- Covers the drive board of a hosed-down actuator and seals round its cable. Datum: the open rim.
- Fits over a 61 mm spigot, 4.5 mm long, whose O-ring lies 1.2 to 3.2 mm inside the rim.
- Rests on supports that end 15.6 mm inside the rim. They have M3 threads at (±11, 17) and (±16.6, −16.6) mm; the screws have 7 mm sealing washers.
- Cable boot at (0, 17): rubber, 13.2 mm waist, with a 16 mm flange that is clamped against the inner face. The cable's plug, 12.4 mm across, is already fitted and must pass.
- Room: 75 mm square round the axis.
- Must come off for service with ordinary tools, against the O-ring's grip.
- 500 needed each year.

At this number a turned cup needs no mould, and turning gives the O-ring a smooth, round bore. It is cut from 6061 bar, 66 mm across and 18 mm long.

The bore is 61 mm, which leaves a 2.5 mm side wall. A 1 mm taper at the rim leads the O-ring in and ends before the ring's seat. The floor is 2.4 mm thick and lies on the supports, so the screws don't bend it.

The cable hole is 13 mm. It passes the 12.4 mm plug and then grips the boot's 13.2 mm waist. Its outer edge is broken to spare the rubber.

Two notches in the rim, 1.5 mm deep, take a screwdriver's blade. They cut 1.4 mm into the wall from outside and stop short of the bore, so the sealing surface stays whole.

CAD program (CadQuery, mm):

```python
"""Rear cover."""

import math
import cadquery as cq

PLATE = 7  # flange, middle plate and rear plate
GEAR_HOUSING_L = 16
BODY_L = 58
COVER_D, COVER_L, COVER_ROUND = 66, 18, 1.5
COLLAR_L = 4
BOOT_R = 17
M3_FREE = 3.3
PRY_D, PRY_R, PRY_DEPTH = 10, 36.6, 1.5  # two notches in the cover's rim, outside its seal
BOARD_T = 1.6
BOARD_TURN = 45
LUG_H = 5
COVER_BORE = 61
PILLAR_R, PILLAR_L = 23.5, 13
BOOT_SCREW_X = 11
COVER_HOLE_D = 13  # the round plug passes it
X_GEAR_HOUSING = -PLATE - GEAR_HOUSING_L
X_MIDDLE = X_GEAR_HOUSING - PLATE
X_REAR = X_MIDDLE - BODY_L
X_CARRIER = X_REAR - PLATE
X_COVER = X_CARRIER - COLLAR_L
X_BOARD = X_CARRIER - LUG_H


def polar(r, angle):
    return r * math.cos(math.radians(angle)), r * math.sin(math.radians(angle))


def ring_of(r, count, start=0):
    return [polar(r, start + k * 360 / count) for k in range(count)]


PILLAR_HOLES = ring_of(PILLAR_R, 4, BOARD_TURN)  # the cover is screwed to the lower two
COVER_HOLES = [(BOOT_SCREW_X, BOOT_R), (-BOOT_SCREW_X, BOOT_R), *PILLAR_HOLES[2:]]
PRY_SPOTS = ring_of(PRY_R, 2, 45)
COVER_FLOOR = X_BOARD - BOARD_T - PILLAR_L - X_COVER

inside = (
    cq.Workplane("XZ")
    .polyline([
        (0, 0),
        (COVER_BORE / 2 + 0.4, 0),
        (COVER_BORE / 2, -1),
        (COVER_BORE / 2, COVER_FLOOR),
        (0, COVER_FLOOR),
    ])
    .close()
    .revolve(360, (0, 0, 0), (0, 1, 0))
)

cover = (
    cq.Workplane("XY")
    .circle(COVER_D / 2)
    .extrude(-COVER_L)
    .faces("<Z").edges().fillet(COVER_ROUND)
    .faces(">Z").edges().chamfer(0.2)
    .cut(inside)
)

# screw holes through the floor
cover = (
    cover.copyWorkplane(cq.Workplane("XY", origin=(0, 0, COVER_FLOOR)))
    .pushPoints(COVER_HOLES)
    .hole(M3_FREE)
)

# plug hole, countersunk from the rear
rear = cq.Plane(origin=(0, BOOT_R, -COVER_L), xDir=(1, 0, 0), normal=(0, 0, -1))
cover = (
    cover.copyWorkplane(cq.Workplane(rear))
    .pushPoints([(0, 0)])
    .cskHole(COVER_HOLE_D, COVER_HOLE_D + 0.6, 90)
)

# pry notches in the rim
notches = cq.Workplane("XY").pushPoints(PRY_SPOTS).circle(PRY_D / 2).extrude(-PRY_DEPTH)

result = cover.cut(notches)
```
